Holds a robot quill's upper nut above its lower one. Origin: quill axis, on the deck; x points away from the elbow.
- Deck: M4 threads at (±9, ±42.5); 4 mm dowels at (0, ±43.5), 6 high. Posts 11 across at (29, ±47.5), 20 high.
- Lower nut: flange 64 across. Its pulley with belt is 72.4 across, up to 35.5 high; the belt runs out toward -x to a small pulley 88 away.
- Upper nut: flange seat at 60, body 48 across and 21 long below it, six M4 screws on a 56 circle, first at 30°.
- Four 8 mm spacers stand on top at (±19, ±32.9), held by M4 screws. They bring down 6.3 kN when a load falls.
- The lift pulls 650 N at peak.
- Indoors, some grease. 400 a year.

A round housing over the lower pulley puts the upper nut's bore on the quill axis, so it is turned from 6061 bar and then milled.

The bore is 78 mm, and a window 76 wide and 39 high cut straight through lets the belt out. The belt clears both by 2.8 mm. Two curved walls remain, with about 680 mm² at the foot after the holes. The falling load presses on them with 6,300 / 680 = 9 MPa. The spacers stand 9.2 mm inside the middle of the walls, so each wall also has to take a bending moment of up to 3,150 × 9.2 = 29,000 N mm. Over its section modulus of about 420 mm³, that is 69 MPa. Together they stay under 80 MPa, and 6061-T6 yields at about 240 MPa.

The outside is 96 mm, which passes the posts by 2 mm. The top is 12 mm thick for the nut's screws; the spacers' threads run on into the wall below it. A step at 46 mm carries the heads of the long deck screws, with flats beside them.

One dowel enters a round hole and sets the position. The other enters a slot 4.02 by 5 mm that points at the first, so it only stops rotation and small errors in spacing don't jam it.

The model, in FreeCAD:

```python
"""Nut bracket."""

import math
import FreeCAD as App
import Part
from FreeCAD import Vector

PITCH = {3: 0.5, 4: 0.7, 5: 0.8, 6: 1, 8: 1.25}
TAP_DRILL = {3: 2.5, 4: 3.3, 5: 4.2, 6: 5, 8: 6.8}
CLEAR = {3: 3.4, 4: 4.5, 5: 5.5, 6: 6.6, 8: 9}
LEAD_IN = 0.5
DOWEL_D = 4
DOWEL_HOLE = 7


def circle_of(d, count, start=0, centre=(0, 0)):
    """Evenly spaced places on a bolt circle."""
    return [polar(d / 2, start + 360 * k / count, centre) for k in range(count)]


def polar(r, angle, centre=(0, 0)):
    return centre[0] + r * math.cos(math.radians(angle)), centre[1] + r * math.sin(math.radians(angle))


def both_sides(*points):
    """Each place and its mirror image across the x axis."""
    return [(x, side * y) for x, y in points for side in (1, -1)]


NUT_BODY_D = 48
NUT_SCREWS = circle_of(56, 6, 30)
BRACKET_D, BRACKET_BORE, BRACKET_H, BRACKET_TOP_T, BRACKET_WINDOW, WINDOW_H = 96, 78, 60, 12, 76, 39
BRACKET_BOSS_D, BRACKET_BOSS_BORE, BRACKET_STEP = 88, 66, 46
BRACKET_SCREWS = both_sides((9, 42.5), (-9, 42.5))
BRACKET_DOWELS = both_sides((0, 43.5))
DOWEL_SLOT = (DOWEL_D + 0.02, DOWEL_D + 1)  # the first dowel places the bracket; the second only clocks it, in a slot that points at the first
PILLARS = both_sides(polar(38, 60), polar(38, 120))


def holes(shape, d, start, end, points):
    return shape.cut([Part.makeCylinder(d / 2, abs(end - start), Vector(x, y, min(start, end))) for x, y in points])


def drill_depth(m, thread):
    return thread + 3 * PITCH[m]


def tapped(shape, m, mouth, thread, points):
    """Blind threads; a negative length runs down from the mouth."""
    shape = holes(shape, m, mouth, mouth + thread, points)
    return holes(shape, TAP_DRILL[m], mouth, mouth + math.copysign(drill_depth(m, abs(thread)), thread), points)


def block(x0, x1, y0, y1, z0, z1):
    return Part.makeBox(abs(x1 - x0), abs(y1 - y0), abs(z1 - z0), Vector(min(x0, x1), min(y0, y1), min(z0, z1)))


def chamfered(points):
    """A lathe profile of (radius, height); a third number at a corner is its chamfer."""
    out = []
    for k, (r, z, *size) in enumerate(points):
        for near in (points[k - 1], points[(k + 1) % len(points)]) if size else ():
            share = size[0] / math.hypot(near[0] - r, near[1] - z)
            out.append((r + (near[0] - r) * share, z + (near[1] - z) * share))
        out += [] if size else [(r, z)]
    return out


def turn(points):
    corners = [Vector(r, 0, z) for r, z in chamfered(points)]
    profile = Part.Face(Part.makePolygon(corners + corners[:1]))
    return profile.revolve(Vector(0, 0, 0), Vector(0, 0, 1), 360)


BRACKET_ROOF = BRACKET_H - BRACKET_TOP_T
BRACKET_PROFILE = [
    (BRACKET_BORE / 2, 0, LEAD_IN), (BRACKET_BORE / 2, WINDOW_H), (BRACKET_BOSS_BORE / 2, WINDOW_H), (BRACKET_BOSS_BORE / 2, BRACKET_ROOF), (NUT_BODY_D / 2, BRACKET_ROOF),
    (NUT_BODY_D / 2, BRACKET_H, LEAD_IN), (BRACKET_BOSS_D / 2, BRACKET_H, LEAD_IN), (BRACKET_BOSS_D / 2, BRACKET_STEP), (BRACKET_D / 2, BRACKET_STEP, LEAD_IN),
    (BRACKET_D / 2, 0, LEAD_IN)]
PILLAR_THREAD = 12.5


def dowel_slot():
    width, length = DOWEL_SLOT
    x, y = BRACKET_DOWELS[1]
    r, h = width / 2, (length - width) / 2
    a, b = Vector(x + r, y + h, 0), Vector(x - r, y + h, 0)
    c, d = Vector(x - r, y - h, 0), Vector(x + r, y - h, 0)
    return Part.Face(Part.Wire([
        Part.Arc(a, Vector(x, y + length / 2, 0), b).toShape(),
        Part.LineSegment(b, c).toShape(),
        Part.Arc(c, Vector(x, y - length / 2, 0), d).toShape(),
        Part.LineSegment(d, a).toShape()]))


bracket = turn(BRACKET_PROFILE)
bracket = bracket.cut(block(-BRACKET_D, BRACKET_D, -BRACKET_WINDOW / 2, BRACKET_WINDOW / 2, 0, WINDOW_H))
for side in (1, -1):  # flats beside the screws' heads
    bracket = bracket.cut(block(-BRACKET_D, BRACKET_D, side * BRACKET_WINDOW / 2, side * BRACKET_D, BRACKET_STEP, BRACKET_H))
bracket = holes(bracket, 4, BRACKET_ROOF, BRACKET_H, NUT_SCREWS)
bracket = tapped(bracket, 4, BRACKET_H, -PILLAR_THREAD, PILLARS)
bracket = holes(bracket, CLEAR[4], 0, BRACKET_STEP, BRACKET_SCREWS)
bracket = holes(bracket, DOWEL_D, 0, DOWEL_HOLE, BRACKET_DOWELS[:1])
bracket = bracket.cut(dowel_slot().extrude(Vector(0, 0, DOWEL_HOLE)))

result = bracket.removeSplitter()
Part.show(result)
```
